Needed 400,000 times a year: a piece that clamps aramid yarn on a grooved brass post and grips the cord's jacket behind it. The datum is the rear face of a plastic collar, whose 3.3 mm hole the post comes through; the piece must also keep this collar from sliding off. The post is 2.7 mm in diameter and ends 3.5 mm behind the datum, and the 3.0 mm jacket begins at 4.9 mm. Before it is fixed, the piece has to slide along the jacket. It must bear 50 N of pull and 15 N sideways at its rear end, stay under 5 mm in diameter and end within 10 mm of the datum, since a boot covers it.

Post and squeezed jacket can share one diameter, 2.7 mm, so a plain tube will do. I cut it from 3003-H14 aluminium tube, 4.2 mm outside and 3.2 mm inside, that is wide enough to slide on the jacket, and the crimp closes it. The sizes here are those after crimping, but drawn round and without the yarn: the crimp's hexagon and the yarn's thickness over the post are left out.

It is 7 mm long: 3.5 mm lie over the post and its yarn, 1.4 mm bridge the gap, and 2.1 mm grip the jacket, which is squeezed by 0.3 mm.

The outside is 3.85 mm, so the front end overlaps the collar's hole by 0.27 mm all round and traps the collar. Over the gap the sleeve alone takes the side load. There 15 N at 3.5 mm on a section modulus of 4.2 mm³ makes about 12 MPa, and the straight pull even less, so the soft alloy is strong enough.

The part in FreeCAD (millimetres):

```python
"""LC crimp sleeve, as crimped. Its front is crimped over the yarn on the brass post, its rear on the jacket.

The crimp's hexagon and the yarn under it are left out.
"""

import FreeCAD as App
import Part
from FreeCAD import Vector

CORD_D = 3
CRIMP_BORE = CORD_D - 0.3
CRIMP_D = 3.85
LC_SLEEVE_L = 7

outside = CRIMP_D
bore = CRIMP_BORE
length = LC_SLEEVE_L

origin = Vector(0, 0, 0)
axis = Vector(1, 0, 0)

sleeve = Part.makeCylinder(outside / 2, length, origin, axis)
result = sleeve.cut(Part.makeCylinder(bore / 2, length, origin, axis))
Part.show(result)
```
